- Shows the machine's rating and serial data on the back of a painting robot's pedestal.
- Sits on a flat, upright, painted face, 102 mm wide at its narrowest and 74 mm high.
- The text needs at least 90 × 55 mm.
- The wall behind it encloses a pressurised room and may not be pierced.
- Exposed to overspray and wiped with solvent for the machine's whole life.
- One per robot, 300 a year.

Solvent wiping rules out a printed film, so this is stainless steel sheet, 1 mm thick. It is cut by laser, which needs no tool for 300 a year.

At 100 × 64 mm it holds the text with a margin and still leaves at least 1 mm of the face free at each side and 10 mm of its height. The corners have a radius of 3 mm, so a cloth does not catch on them.

There are no screw holes. Even blind ones would add drilling and tapping to a large casting, so the plate is held by adhesive over its whole back.

CAD program (build123d, mm):

```python
"""Rating plate."""

from build123d import *

RATING_PLATE = (100, 64)
size = RATING_PLATE

with BuildPart() as plate:
    with BuildSketch():
        RectangleRounded(*size, 3)
    extrude(amount=1)

result = plate.part
```
